- Joins two round cups into a float for a pool cleaner's bumper.
- Datum: the float's middle plane and its axle.
- Cups: 72 mm outside and 68 mm inside, with their rims 1.2 mm each side of the middle plane. Inside each rim is a bead with its crest at 33.4 mm radius, from 2.2 to 3.0 mm off the plane. Its back slopes at 45° and ends at 3.55 mm.
- A coin slot in each rim, 8 mm wide and 1.4 mm deep, faces this part. Owners open the float there.
- A foam core of 31 mm radius fills the middle and must not be squeezed.
- The float rolls on pool walls and lifts with about 1.2 N. Water may seep in.
- Needed: 50,000 a year, for pool water and sun.

The load is tiny, so this is a question of snapping together and coming apart. I use PP, which takes repeated snapping and is lighter than water. It must be a UV-stabilised grade, since plain PP turns brittle in the sun.

A sleeve runs into both cups, 1.6 mm thick, with a bore of 31.7 mm radius that clears the foam by 0.7 mm. On each side stands a bead of 33.85 mm radius. The cup's bead must stretch over it by 0.45 mm, and its 45° back lets a coin draw it off again.

Round the middle a flange 2.4 mm wide comes out flush with the cups. It fills the gap between their rims and gives the coin something firm to push against. Without it, the coin would pry one cup against the other.

Both beads are undercuts for a straight mould, so two slides close round the outside while the halves form the bore.

The model, in FreeCAD:

```python
"""Float band."""

import FreeCAD as App
import Part
from FreeCAD import Vector

PLAY = 0.2  # clearance of small moulded faces
BARB = 0.6
FLOAT_R = 36
BAND_W = 2.4
FLOAT_WALL, BAND_LIP, BAND_WALL = 2, 5, 1.6

rim, catch = BAND_W / 2, BAND_W / 2 + BAND_LIP / 2
seat = FLOAT_R - FLOAT_WALL - BARB - PLAY / 2

# upper half of the section, from the outside over the lip to the inside
upper = [
    (FLOAT_R - 0.1, rim - 0.2),
    (seat, rim),
    (seat, catch - 0.05),
    (seat + BARB - 0.05, catch),
    (seat + BARB - 0.05, catch + 0.4),
    (seat - 0.3, rim + BAND_LIP),
    (seat - BAND_WALL + 0.15, rim + BAND_LIP),
]
lower = [(x, -z) for x, z in reversed(upper)]
section = [(FLOAT_R, 0)] + upper + [(seat - BAND_WALL, 0)] + lower

points = [Vector(x, 0, z) for x, z in section]
profile = Part.Face(Part.makePolygon(points + [points[0]]))
band = profile.revolve(Vector(0, 0, 0), Vector(0, 0, 1), 360)

result = band
Part.show(result)
```
